We need a simple adjuster for a conveyor belt's tension and tracking, one at each end of the idler's axle.

Take the axle in its middle position as datum, with x pointing away from the drive. An M8 screw through a slot in the 6 mm side plate holds the axle, and the slot lets it move 4 mm each way along x. A fixed steel lug, 5 mm thick, lies on the same outer face. Its upright edge is at x -15 mm and reaches 20 mm above the axle.

The belt pulls each end toward the lug with up to 600 N. A fitter sets the position with the M8 screw eased, then tightens it. The screw's head is 14 mm across. Dry indoor use; 24 a year.

A disc that turns about the axle screw and bears on the lug gives fine adjustment with one piece. It is 30 mm across, with its 8.4 mm hole 4 mm off centre. The distance from screw to rim runs from 11 to 19 mm. Against a lug edge at 15 mm, that moves the axle exactly 4 mm each way, the whole slot.

The thickness is 4 mm, so the disc lies within the lug's 5 mm. At 600 N the pressure on the screw is 600 / (8 x 4) = 19 MPa, easy for S235.

Two 4 mm holes take a pin spanner. They clear the screw head by 2.7 mm, so the disc can be turned and held while the screw is tightened.

All of it is flat profile, so laser cutting makes it in one step. Tumbling breaks the edges.

CAD program (build123d, mm):

```python
"""Belt eccentric."""

from functools import cache
from build123d import *

def grid(xs, ys, zs):
    return [(x, y, z) for x in xs for y in ys for z in zs]


def both(v):
    return -v, v


UP = (0, 0, 1)
BELT_TAKE_UP = 8
CAM_D = 30
CAM_THICK = 4


def facing(point, way):
    return Plane(origin=point, z_dir=way).location


def pegs(points, way, d, length, mode=Mode.ADD):
    with Locations(*[facing(p, way) for p in points]):
        Cylinder(d / 2, length, align=(Align.CENTER, Align.CENTER, Align.MIN), mode=mode)


def drill(points, way, d, depth):
    pegs(points, way, d, depth, Mode.SUBTRACT)


@cache
def make_belt_eccentric():
    """It turns about the axle screw; two holes take a pin spanner."""
    throw = BELT_TAKE_UP / 2
    with BuildPart() as p:
        pegs([(0, throw, 0)], UP, CAM_D, CAM_THICK)
        drill([(0, 0, 0)], UP, 8.4, CAM_THICK)
        drill(grid(both(6), [throw + 6], [0]), UP, 4, CAM_THICK)
    return p.part


result = make_belt_eccentric()
```
